This carrier slides on a 25 mm square post and holds one arm of a folding platform. From the point where its 8 mm height pin crosses the post's axis, the arm's 8 mm hinge bolt lies 44 mm in front and 19 mm below; the arm is 25 mm square, rises 1.5 degrees toward the front when open, and a stop plate must rest on the carrier level with the arm's upper face, while a separate 4 mm plate closes the collar in front of the post with its front face 16.9 mm from the axis. The bolt pulls down with up to 9.9 kN and the stop plate up with 8.8 kN, friction of 2.5 N m must hold the folded arm, and a fixed bracket begins 28 mm above the pin at the top setting; 40,000 a year, outdoors.

I fold one U from 2.5 mm sheet: the web runs behind the post, and the two cheeks pass it and go on to the arm. The bolt bears on each cheek with 9.9/2 kN over 8 x 2.5 mm, 248 MPa, which is above S235's yield, so it is S355.

The cheeks are 25.8 mm apart, 0.4 mm a side on the post. The collar is 74 mm tall, to spread the platform's moment, and ends 14 mm above the pin. In front the cheeks' top edges drop to the arm's upper face and follow its 1.5 degrees, so they set the stop plate's height. Beside the closing plate they stand 2 mm back, which leaves room for fillet welds.

Round the hinge hole each cheek is pressed in 0.15 mm to an 18 mm friction pad. There is also a spare hole 47 mm below the pin. A progressive die makes it; zinc plating follows welding.

The part in OpenSCAD (millimetres):

```openscad
// Slider. The origin lies on the post's axis at the collar's foot, 60 mm below the height pin; z points up, and the arm lies toward -y.

$fn = 96;
eps = 0.01;

SIDES = [-1, 1];
TUBE = 25;
SHEET = 2.5;
BEND_R = 3;
CORNER_R = 2;
HOLE = 8.4;  // ISO 273 fine: takes an M8 bolt or an 8 mm clevis pin
PLAY = 0.4;  // round the upright in its slider, and between each tube and its cheeks
U_INSIDE = TUBE + 2 * PLAY;  // between the cheeks
U_W = U_INSIDE + 2 * SHEET;
PAD_D = 18;  // round the pivot hole, each cheek is pressed in; the lock nut draws these pads onto the tube
PAD_PLAY = 0.25;  // between each bare pad and its tube until the nut is drawn up: room for both coats and the tube's tolerance
PAD_H = PLAY - PAD_PLAY;
PLATE_T = 4;  // of the collar plate, which closes the collar in front of the post
PIN_Z = 60;
LOW_Y = -44;  // the arm's hinge bolt
LOW_Z = 41;
RAKE = 1.5;  // the open platform rises so much; under a foot the play of bolts and sliders brings it level

// The height of the open arms' upper face, and of the cheeks' edges beside it.
function arm_top(y) = LOW_Z + TUBE / 2 / cos(RAKE) - (y - LOW_Y) * tan(RAKE);

SLIDER_WEB = TUBE / 2 + PLAY + SHEET;
SLIDER_H = 74;
SPARE_Z = 13;
CHEEK_Y = -57;
CHEEK_SLANT = 20;
PLATE_Y = -TUBE / 2 - PLAY - PLATE_T;
STEP_Y = PLATE_Y + CORNER_R;  // the collar plate stands proud of the cheeks here, for its fillet welds
SLIDER_CHEEK = [
    [STEP_Y, SLIDER_H],
    [STEP_Y, arm_top(STEP_Y)],
    [CHEEK_Y, arm_top(CHEEK_Y)],
    [CHEEK_Y, CHEEK_SLANT],
    [CHEEK_Y + CHEEK_SLANT, 0]
];
SLIDER_HOLES = [[0, PIN_Z], [0, SPARE_Z], [LOW_Y, LOW_Z]];

// Holes along x, at each [y, z], through the piece.
module cross_holes(places) {
    for (p = places)
        translate([0, p[0], p[1]])
            rotate([0, 90, 0])
                cylinder(d = HOLE, h = U_W + 2, center = true);
}

// Plan of a block with rounded corners at y; its other end lies well beyond the cheeks.
module bend(w, y, r) {
    offset(r = r)
        offset(delta = -r)
            translate([-w / 2, 2 * CHEEK_Y])
                square([w, y - 2 * CHEEK_Y]);
}

// Side view, y to the right and z up; it runs on past the web, so that only the cheeks' corners are rounded.
module side() {
    offset(r = CORNER_R)
        offset(delta = -CORNER_R)
            offset(r = -CORNER_R)
                offset(delta = CORNER_R)
                    polygon(concat(
                        [[2 * SLIDER_WEB, SLIDER_H]],
                        SLIDER_CHEEK,
                        [[2 * SLIDER_WEB, 0]]
                    ));
}

module u() {
    intersection() {
        rotate([90, 0, 90])
            linear_extrude(U_W + 2, center = true)
                side();
        translate([0, 0, -1])
            linear_extrude(SLIDER_H + 2)
                difference() {
                    bend(U_W, SLIDER_WEB, BEND_R + SHEET);
                    bend(U_INSIDE, SLIDER_WEB - SHEET, BEND_R);
                }
    }
}

module pad(s, face) {
    translate([s * face, LOW_Y, LOW_Z])
        rotate([0, -90 * s, 0])
            rotate_extrude()
                polygon([
                    [0, -eps],
                    [PAD_D / 2 + PAD_H, -eps],
                    [PAD_D / 2 + PAD_H, 0],
                    [PAD_D / 2, PAD_H],
                    [0, PAD_H]
                ]);
}

difference() {
    union() {
        u();
        for (s = SIDES) pad(s, U_INSIDE / 2);
    }
    for (s = SIDES) pad(s, U_W / 2);
    cross_holes(SLIDER_HOLES);
}
```
